- Pressure housing for the motor of an underwater thruster. It must shed the motor's heat, about 19 W, into the water.
- Datum: z along the shaft, positive toward the propeller, from the wet face of the wall that closes the front.
- Motor: 38 x 90, face at z = -33.5, pilot 13 x 2, three M3 threads 5 deep on a 22 circle. Its terminals stand 4 out behind.
- Front can: 42 outside, inner thread M36 x 1 from z = -32 to -24.5, then a lead-in, and from z = -21.5 a 33 bore for a seal. A rotor inside it ends at z = -17 with a hub 14 across; its disc, 32 across, ends at z = -12.9.
- Rear cap: flange 42, spigot 13 long. The spigot is 39.3 in diameter for the first 6 and 38.1 beyond, with a 35 x 2 O-ring. Three M3 radial screws sit 4 from the flange.
- Clamp: bore 42, 20 long.
- Loads: 3 MPa outside, 50 N along the axis.
- Sea water; 120 a year.

Water outside and a hot motor inside call for a thin metal wall. The cup is turned from 45 mm 6061 bar and black anodised. Its 38.2 bore leaves 0.1 mm round the motor for heat paste, and the wall is 1.9. At 3 MPa its stress is 2 x 3 x 21²/(21² - 19.1²) = 35 MPa.

Bore and motor pilot are cut in one chucking, so the motor sits true in its bore.

The front is a wall 16 mm thick. Outside it has room for the M36 thread and an O-ring groove. Three countersunk M3 x 20 screws pass through it and reach 4 mm into the motor. Their heads are sunk flush, though the rotor doesn't demand it: its hub turns 0.5 mm from the wall, but inside the ring of heads, and its disc stays 4.6 mm in front of them. Cap heads, 3 mm high, would clear it by 1.6 mm.

At the rear the bore is 1.2 wider for the first 6.2 mm, where the screw holes are. The free O-ring measures 39 and passes them in a 39.4 mouth uncut; a ramp then squeezes it. Behind the motor are 19 mm, for the cap's 13 mm spigot and the terminals.

The model, in build123d:

```python
"""Motor cup."""

import math
from collections import namedtuple
from build123d import *

CLEARANCE = {2: 2.4, 2.5: 2.9, 3: 3.4, 4: 4.5, 5: 5.5, 6: 6.6}
RELIEF, RELIEF_DEPTH = 2, 0.8  # behind a fine thread
GROOVE_WIDTH = 2.7
GROOVE_DEPTH = 1.6
SPIGOT_PLAY = 0.1
MOUTH_RELIEF, MOUTH_RAMP = 1.2, 1.7  # a seal's bore is wider than the free O-ring until it has passed the screw holes
EDGE, BREAK = 0.5, 0.3  # lead-in chamfers, outside and in small bores
Holes = namedtuple("Holes", "places d depth tap thread pitch sink ream", defaults=(0, 0, 0, 0, 0))


def plain(places, d, depth, ream=0):
    """Places are (mouth, way into the work)."""
    return Holes(places, d, depth, ream=ream)


def countersunk(places, size, depth):
    return Holes(places, CLEARANCE[size], depth, sink=2.24 * size)


def radial(d, z, count, first=0):
    """Places evenly spaced round a diameter."""
    angles = [math.radians(first + 360 * k / count) for k in range(count)]
    return [((d / 2 * math.cos(a), d / 2 * math.sin(a), z), (-math.cos(a), -math.sin(a), 0)) for a in angles]


def axial(d, z, count, first=0, way=-1):
    """Places on a bolt circle."""
    return [(mouth, (0, 0, way)) for mouth, _ in radial(d, z, count, first)]


def seats(holes, out=0):
    """A place for each hole's screw: z points out of the work."""
    return [Plane(Vector(mouth) - Vector(way) * out, z_dir=-Vector(way)).location for mouth, way in holes.places]


BODY_D = 42
MOTOR_PILOT = 13
MOTOR_PCD = 22
MOTOR_LENGTH, SIDE_MOTOR_LENGTH = 90, 64
BULKHEAD_Z, MOTOR_Z, CUP_SHOULDER, CUP_ROOM, CUP_BORE = -17.5, -33.5, -32, 19, 38.2
CUP_END, SIDE_CUP_END = (MOTOR_Z - length - CUP_ROOM for length in (MOTOR_LENGTH, SIDE_MOTOR_LENGTH))
CAN_BORE, CAN_THREAD, CAN_THREAD_Z, CAN_GROOVE_Z = 33, 36, -24.5, -21.7
LID_SCREW_Z = 4
LID_MOUTH = 6.2
CUP_MOTOR_HOLES = countersunk(axial(MOTOR_PCD, BULKHEAD_Z, 3), 3, BULKHEAD_Z - MOTOR_Z + 0.5)
CUP_LID_HOLES, SIDE_CUP_LID_HOLES = (plain(radial(BODY_D, end + LID_SCREW_Z, 3), CLEARANCE[3], 3) for end in (CUP_END, SIDE_CUP_END))


def section(*points):
    """Half section of a turned piece, from (diameter, z) corners."""
    with BuildSketch(Plane.XZ) as sketch:
        Polygon(*[(d / 2, z) for d, z in points], align=None)
    return sketch.sketch


def ring(inner, outer, z0, z1):
    return section((inner, z0), (outer, z0), (outer, z1), (inner, z1))


def groove(bore, z):
    """O-ring groove in a spigot for this bore, from z up."""
    return ring(bore - 2 * GROOVE_DEPTH, bore, z, z + GROOVE_WIDTH)


def seal_bore(bore, mouth, z, way):
    """Corners of a seal's bore, from its end at z: the wide mouth that the screws pass, then the ramp that squeezes the O-ring."""
    wide = bore + MOUTH_RELIEF
    return [(wide + 2 * BREAK, z), (wide, z + way * BREAK), (wide, z + way * mouth), (bore, z + way * (mouth + MOUTH_RAMP))]


def drill(*patterns):
    """Cuts hole patterns in the part that is being built. Each ends in the drill's point."""
    for holes in patterns:
        mouth, wide = holes.tap or holes.ream or holes.d, holes.ream or holes.d
        corners = [(0, 0), (holes.sink, 0), (mouth, (mouth - holes.sink) / 2)] if holes.sink else [(0, 0), (mouth, 0)]
        if holes.tap:
            corners += [(mouth, -holes.thread), (wide, -holes.thread)]
        with BuildPart(mode=Mode.PRIVATE) as bit:
            revolve(section(*corners, (wide, -holes.depth), (0, -holes.depth - 0.3 * holes.d)), Axis.Z)
        with Locations(*seats(holes)):
            add(bit.part, mode=Mode.SUBTRACT)


end = CUP_END
lid_holes = CUP_LID_HOLES

land = CAN_BORE - SPIGOT_PLAY
with BuildPart() as cup:
    revolve(section((MOTOR_PILOT + 0.05, BULKHEAD_Z), (land - 1, BULKHEAD_Z), (land, BULKHEAD_Z - EDGE), (land, CAN_THREAD_Z), (CAN_THREAD - 1.4, CAN_THREAD_Z), (CAN_THREAD, CAN_THREAD_Z - 0.7),
                    (CAN_THREAD, CUP_SHOULDER), (BODY_D, CUP_SHOULDER), (BODY_D, end), *seal_bore(CUP_BORE, LID_MOUTH, end, 1), (CUP_BORE, MOTOR_Z),
                    (MOTOR_PILOT + 0.05, MOTOR_Z)), Axis.Z)
    revolve(groove(CAN_BORE, CAN_GROOVE_Z), Axis.Z, mode=Mode.SUBTRACT)
    revolve(ring(CAN_THREAD - 2 * RELIEF_DEPTH, CAN_THREAD, CUP_SHOULDER, CUP_SHOULDER + RELIEF), Axis.Z, mode=Mode.SUBTRACT)
    drill(CUP_MOTOR_HOLES, lid_holes)

result = cup.part
```
